In a transformer's draw-out fuse, a U-shaped bronze contact, 0.8 mm thick, grips a 19 mm ferrule with three fingers on each side, and it needs a backing that keeps 18 N on every finger although bronze slackens in hot oil. From the ferrule's axis, the contact's outer faces lie 10.2 mm to each side and its back 23.8 mm away, with 3.2 mm outer corners; it is 24 mm wide along the axis, and its 7 mm fingers are parted by 1.5 mm slits that end 19 mm from the axis. The ferrule pushes each finger out by 1.2 mm, an M5 screw through the middle of the back holds both, the housing leaves 26 mm along the axis, and the yearly need is 2,400.

The bronze is there to conduct, so the lasting force should come from another metal. I put a second U of 301 spring steel round the contact, laser-cut and bent, which needs no press tool at 2,400 a year.

It is 1 mm thick and has the same three 7 mm fingers on each side. Each contact finger thus has its own spring and can follow the ferrule alone. In 0.8 mm sheet like the contact's, the load divides by stiffness: steel takes 190 / (190 + 110) = 63%, or about 11 of the 18 N.

That thickness misses the need: as the bronze slackens, the force on a finger can fall toward 11 N, 7 N short. The spring's sheet is therefore 1 mm. Stiffness grows with the cube of the thickness, so the steel alone gives 11.4 × (1 / 0.8)³ = 22 N; with fresh bronze, a finger presses with about 29 N.

The inner corners have a 3.2 mm radius and the legs stand 20.4 mm apart inside, so the spring nests on the contact without a gap. The fingers end 2 mm past the ferrule's axis and so back the contact just where the ferrule pushes. This is the fitted shape; free, each finger leans 3° further inward. A 5.3 mm hole takes the shared screw.

The model, in FreeCAD:

```python
"""Contact spring. Backs each finger of a contact, and keeps at least 18 N on it in hot oil."""

import FreeCAD as App
import Part
from FreeCAD import Vector

M5_CLOSE = 5.3
FERRULE_D = 19
CONTACT_PAD = 23
CONTACT_T = 0.8
CONTACT_R = 2.4
CONTACT_PRESS = 0.1
CONTACT_W = 24
BACKING_REACH = 2
SPRING_T = 1  # thicker than the contact, so that the steel alone presses hard enough
CONTACT_FINGERS = 3
CONTACT_SLIT = 1.5
CONTACT_ROOT = 19


def rounded_block(half_width, bottom, top, radius):
    """A block as wide as the contact, with its two corners at the top rounded."""
    block = Part.makeBox(2 * half_width, top - bottom, CONTACT_W, Vector(-half_width, bottom, -CONTACT_W / 2))
    corners = [e for e in block.Edges if abs(e.CenterOfMass.y - top) < 1e-6 and abs(e.CenterOfMass.z) < 1e-6]
    return block.makeFillet(radius, corners)


def slit(z):
    """A cutter through both legs, from below their ends up to a round root."""
    r = CONTACT_SLIT / 2
    x, low, high = -FERRULE_D, -CONTACT_ROOT, CONTACT_ROOT - r
    a, b = Vector(x, low, z - r), Vector(x, high, z - r)
    c, d = Vector(x, high, z + r), Vector(x, low, z + r)
    root = Part.Arc(b, Vector(x, CONTACT_ROOT, z), c)
    wire = Part.Wire([
        Part.LineSegment(a, b).toShape(),
        root.toShape(),
        Part.LineSegment(c, d).toShape(),
        Part.LineSegment(d, a).toShape(),
    ])
    return Part.Face(wire).extrude(Vector(2 * FERRULE_D, 0, 0))


layer = 1
reach = BACKING_REACH

out = layer * CONTACT_T + SPRING_T / 2
x, back = FERRULE_D / 2 - CONTACT_PRESS + out, CONTACT_PAD + out
radius = CONTACT_R + layer * CONTACT_T
outer = rounded_block(x + SPRING_T / 2, -reach, back + SPRING_T / 2, radius + SPRING_T)
inner = rounded_block(x - SPRING_T / 2, -reach, back - SPRING_T / 2, radius)
clip = outer.cut(inner)

pitch = (CONTACT_W + CONTACT_SLIT) / CONTACT_FINGERS
for k in range(CONTACT_FINGERS - 1):
    clip = clip.cut(slit((k - (CONTACT_FINGERS - 2) / 2) * pitch))

hole = Part.makeCylinder(M5_CLOSE / 2, 2 * SPRING_T, Vector(0, back - SPRING_T, 0), Vector(0, 1, 0))
clip = clip.cut(hole)

result = clip
Part.show(result)
```
